An operator loads pans on this table top, and an air cylinder with 750 N slides it into a robot cell. Positions are in mm from its centre; y points to the cell.

- Below: carriers 50 wide at x = ±260, fixed to four carriages at y = −125 and 235, each with M6 threads in a 35 square.
- The cylinder's 20 mm pin rises through the top at (0, 25). A slotted steel driver, 90 × 50, sits over it on two M6 screws at x = ±33 and takes its push.
- On top: six pan locators, each on two M8 screws 80 apart. Four pairs are centred at x = ±500, y = 59 and −389; two stand lengthwise at x = ±654, y = −135.
- Smaller fittings, such as rests and lifting eyes, screw on round the edge.
- Load: 1,000 N of parts, or 500 N leaning on one end.
- Room: 1,700 wide, 900 deep.
- 48 a year; abrasive dust.

The light cylinder asks for a light top, and the long overhang for a thick one. Aluminium 6061-T6, 15 mm thick, gives both: 1,470 × 850 weighs 46 kg, where steel of that thickness would be 133. Two openings 240 square have already saved nearly 5 kg there.

With 500 N on one end, 450 outside the carriers, the plate bends by about 1.3 mm, counting only the 610 beside an opening. At 10 mm it would be over 4.

I cut outline and holes from flat plate in one go, so all locators share one pattern. Sixteen 6.6 holes take the carriage screws. The locators' and fittings' holes are tapped in the plate itself, so most need no nuts underneath. The pin gets a 30 hole: the plate mustn't bear on it sideways. Powder coating protects the top, with the threads masked.

The part in build123d (millimetres):

```python
"""Table plate."""

import math
from collections import namedtuple
from build123d import *

CLEAR = {3: 3.4, 4: 4.5, 5: 5.5, 6: 6.6, 8: 9, 10: 11, 12: 13.5, 16: 17.5, 20: 22, 24: 26}
MIDDLE = [(0, 0)]


def grid(dx, dy, nx=2, ny=2, at=(0, 0)):
    return [(at[0] + dx * (i - (nx - 1) / 2), at[1] + dy * (j - (ny - 1) / 2)) for i in range(nx) for j in range(ny)]


Guide = namedtuple("Guide", "width height total carriage holes m length fixings")
TABLE = (1470, 850, 10)
TABLE_Y = -525
TABLE_THICK = 15
TABLE_GUIDE = Guide(23, 22, 40, (48, 84), grid(35, 35), 6, 1560, grid(0, 120, 1, 13))  # profile rail 25, every second hole used
RAIL_X = 260
CARRIAGES = (-650, -290)
GREASE_AT = (170, -150)
GREASE_FEET = grid(66, 0, 2, 1)
SLIDER_Y = -500
DRIVE_PIN = 20
DRIVE_PLATE_SCREWS = grid(66, 0, 2, 1)
PAN = (1240, 380, 60)
PAN_Y = -690
PAN_RIM = 16
NEST = (130, 70, 76)
NEST_HOLES = grid(80, 0, 2, 1, (0, 12))
NEST_WALL = PAN_RIM - 2.5 - NEST[1] / 2
END_NESTS = grid(PAN[0] + 1 - 2 * NEST_WALL, 0, 2, 1, (0, PAN_Y + 30))
NESTS = grid(1000, PAN[1] + NEST[1] - 2 * PAN_RIM + 6, at=(0, PAN_Y))
RESTS = grid(1240, 0, 2, 1, (0, -380)) + grid(380, 0, 2, 1, (0, -300)) + grid(1360, 0, 2, 1, (0, -800))
REST_HOLES = grid(0, 80, 1, 2)
EYES = grid(1390, 700, at=(0, TABLE_Y - 40))
SHIELD_HOLES = grid(560, 0, 3, 1, (0, -205))
TABLE_LUGS = [(610, -925), (712, -690)]


def outline(size, plane=Plane.XY, at=MIDDLE):
    with BuildSketch(plane) as sketch:
        with Locations(*at):
            if not isinstance(size, tuple):
                Circle(size / 2)
            elif len(size) == 2:
                Rectangle(*size)
            else:
                RectangleRounded(*size)
    return sketch.sketch


def figure(points, plane=Plane.XY):
    """A closed outline through (x, y) or (x, y, corner radius)."""
    with BuildSketch(plane) as sketch:
        corners = [p[:2] for p in points]
        clockwise = sum(a[0] * b[1] - b[0] * a[1] for a, b in zip(corners, corners[1:] + corners[:1])) < 0
        Polygon(*corners[::-1 if clockwise else 1], align=None)
        for x, y, radius in (p for p in points if len(p) > 2):
            fillet(sketch.vertices().sort_by_distance((x, y, 0))[0], radius)
    return sketch.sketch


def recess(size, z0, z1, plane=Plane.XY, at=MIDDLE, taper=0):
    extrude(outline(size, plane.offset(z0), at), z1 - z0, taper=taper, mode=Mode.SUBTRACT)


def plate(size, t, holes=()):
    with BuildPart() as flat:
        extrude(figure(size) if isinstance(size, list) else outline(size), t)
        for hole, at in holes:
            recess(hole, 0, t, at=at)
    return flat.part


def moved(points, by):
    return [(x + by[0], y + by[1]) for x, y in points]


def carriage_holes():
    return [p for x in (-RAIL_X, RAIL_X) for y in CARRIAGES for p in moved(TABLE_GUIDE.holes, (x, y))]


def nest_places():
    return [Pos(x, y) * Rot(0, 0, 0 if y > PAN_Y else 180) for x, y in NESTS] + [Pos(x, y) * Rot(0, 0, -math.copysign(90, x)) for x, y in END_NESTS]


nests = [(p.X, p.Y) for at in nest_places() for hole in NEST_HOLES for p in [(at * Pos(*hole)).position]]
holes = [(CLEAR[6], carriage_holes()), (8, nests + [p for at in RESTS for p in moved(REST_HOLES, at)]), (10, EYES + TABLE_LUGS), (6, SHIELD_HOLES + moved(DRIVE_PLATE_SCREWS, (0, SLIDER_Y))),
         (DRIVE_PIN + 10, [(0, SLIDER_Y)]), (5, moved(GREASE_FEET, GREASE_AT)), ((240, 240, 30), grid(940, 0, 2, 1, (0, PAN_Y)))]

result = plate(TABLE, TABLE_THICK, [(d, moved(at, (0, -TABLE_Y))) for d, at in holes])
```
